- Job: hold up the flat steel carrier of a driverless truck's rear safety edge. Four identical supports, 800 a year.
- Each is fixed under the lower edge of an upright steel wall, 10 or 15 mm thick, which ends 65 mm above the floor.
- The carrier is 6 mm thick. Its underside is level with the wall's lower edge.
- The carrier has two holes for M8 × 16 screws, 30 mm apart along the wall, 53 mm out from the wall's outer face. The screws go in from above, and nobody can hold a nut underneath.
- Load: a 500 N foot on the rubber, 145 mm out from the wall's face.
- Keep at least 50 mm above the floor. Indoor, dry.

The carrier lies level with the wall's lower edge, so a flat plate welded under that edge meets it without a bend. I laser-cut it from 10 mm S235, 80 × 60 mm with 4 mm corners. That leaves 55 mm to the floor.

The inner 15 mm lies under the wall for welding, 5 of them behind it where the wall is 10 mm thick, and the other 65 stand out beneath the carrier. The foot gives 500 N × 145 mm = 72.5 N m at the wall's face. A section 60 × 10 has a modulus of 1,000 mm³, so the stress is 73 MPa.

No nut can be held below, so both holes are tapped M8 right through. A 16 mm screw passes 6 mm of carrier and fills the 10 mm of thread without standing out underneath. The holes sit 68 mm from the inner end and 12 from the outer. The plate is symmetrical, so one cut part serves all four places.

CAD program (FreeCAD, mm):

```python
"""Bumper lug."""

import FreeCAD as App
import Part
from FreeCAD import Vector

BUMPER_LUG, BUMPER_LUG_HOLES, BUMPER_LUG_T = (80, 60), [(68, -15), (68, 15)], 10

piece = Part.makeBox(BUMPER_LUG[0], BUMPER_LUG[1], BUMPER_LUG_T, Vector(0, -BUMPER_LUG[1] / 2, 0))
corners = [
    e for e in piece.Edges
    if abs(e.Vertexes[0].Z - e.Vertexes[1].Z) > BUMPER_LUG_T / 2
]
piece = piece.makeFillet(4, corners)

holes = [Part.makeCylinder(8 / 2, BUMPER_LUG_T + 2, Vector(x, y, -1)) for x, y in BUMPER_LUG_HOLES]

result = piece.cut(holes)
Part.show(result)
```
